- Outer side wall of a low table that slides out of a TV unit and is lifted by its sides. Each table has two, one turned round.
- Datum: middle of the depth, inner face, foot.
- The table top is 420 deep, with its underside 425 up. A rebate along its end, 15.15 wide, 5 deep and open to the outside, takes this part, whose outer face lies flush with the top's end.
- Upright strips, 15 thick, stand at the front and rear, centred at ±187.5. With the cross strips on top of them they run the full height and 4.5 past the inner face, and they join this wall to an inner one.
- Nylon tape, 12 wide, is stuck under the foot.
- Load: up to 235 N downward if the inner walls miss the floor, plus sideways push when the table is dragged.
- The outer face and edges are seen and handled.
- Yearly number: 600.

A full-depth panel gives hands a broad side to lift by and ties the front and rear strips together. I make it from 15 mm MDF, 420 deep and 430 high, of which the upper 5 go into the top's rebate.

Two housings in the inner face, 15.3 wide and 5 deep, hold the strips. They set the strips 15 back from the front and rear edges, which draws a shadow line down the leg, and their glued shoulders resist racking. They run out at foot and head, so there are no cutter corners to square, and 10 of board remains behind them.

The upright edges have a 2 mm round for hands and lacquer. The foot is flat and 15 wide, enough for the 12 mm tape.

Strength isn't the limit: buckling would take π² × 2,800 × 118,000 / 430², about 17,600 N.

The model, in CadQuery:

```python
"""Table outer leg."""

import cadquery as cq

THIN = 15
HOUSED, FIT = 5, 0.3  # a housing's depth and play
EASE = 2  # round on the edges that hands meet
TABLE_H = 440
TABLE_CHANNEL = 15
TABLE_D = 420
STRIP_Y = TABLE_D / 2 - TABLE_CHANNEL - THIN / 2

height = TABLE_H - THIN + HOUSED
housings = (
    cq.Workplane("YZ")
    .pushPoints([(-STRIP_Y, height / 2), (STRIP_Y, height / 2)])
    .rect(THIN + FIT, height)
    .extrude(-HOUSED)
)
leg = (
    cq.Workplane("XY", origin=(-THIN, 0, 0))
    .box(THIN, TABLE_D, height, centered=(False, True, False))
    .edges("|Z")
    .fillet(EASE)
    .cut(housings)
)

result = leg
```
